An 8 mm linch pin locks a trailer's bracket to the coupling tower of a trailer mover. The pin stands upright, 47 mm behind the axis of the tower's 50 mm steel tube, and hangs 40 mm below the top of the tongue plate that guides its upper end. That plate is 6 mm thick. Design the support for the pin's lower end, on the tube, leaving at least 8 mm free under the plate. The pin's spring ring, 43 mm wide inside, swings down round plate and support to close against the pin's lower end. Assume that the trailer's whole pull of 1.76 kN can come on the pin, half of it here. Outdoors; 1,500 a year.

Held at one end only, the pin would bend under the pull; a second hole below makes it a beam with two supports. A flat piece of 5 mm S355 does this, laser-cut and welded to the tube. It lies 9 mm under the tongue plate.

The hole is 8.5 mm, so the pin drops through by hand. Round it the lug ends in a 14 mm radius. That leaves 9.75 mm of steel behind the hole: 880 N / (2 × 9.75 × 5 mm²) = 9 MPa in shear. The 28 mm width lets the 43 mm ring pass on both sides.

Toward the tube the lug widens to 46 mm, and to 49.4 mm across its rounded tips, and is hollowed to the tube's 50 mm circle. It so embraces the tube's rear, which centres it for welding and gives a long seam against sideways knocks. It can still turn round the tube and slide along it, so a close-fitting pin through both holes and a 9 mm spacer under the tongue plate must hold it while it is tacked.

The model, in CadQuery:

```python
"""Tower lug."""

import math
import cadquery as cq

SIDES = (-1, 1)
TUBE_D = 50
LUG_T = 5
TOWER_BACK = 40
LUG_W = 28
LUG_SHOULDER = (46, 14)
LUG_BEAD = 8
PIN_Y = 47
PIN_HOLE = 8.5

width, root = LUG_SHOULDER
slot_y = TOWER_BACK - 5
bead_x = math.sqrt(TUBE_D ** 2 / 4 - root ** 2)

tongue = (
    cq.Workplane("XY")
    .center(0, slot_y)
    .slot2D(2 * (PIN_Y - slot_y) + LUG_W, LUG_W, 90)
    .extrude(LUG_T)
)
shoulder = (
    cq.Workplane("XY")
    .center(0, (TOWER_BACK + root) / 2)
    .rect(width, TOWER_BACK - root)
    .extrude(LUG_T)
    .edges("|Z")
    .fillet(2)
)
beads = (
    cq.Workplane("XY")
    .pushPoints([(side * bead_x, root) for side in SIDES])
    .circle(LUG_BEAD / 2)
    .extrude(LUG_T)
)
tube = cq.Workplane("XY").circle(TUBE_D / 2).extrude(LUG_T)
pin = cq.Workplane("XY").center(0, PIN_Y).circle(PIN_HOLE / 2).extrude(LUG_T)

lug = shoulder.union(tongue).union(beads).cut(tube).cut(pin)

result = lug
```
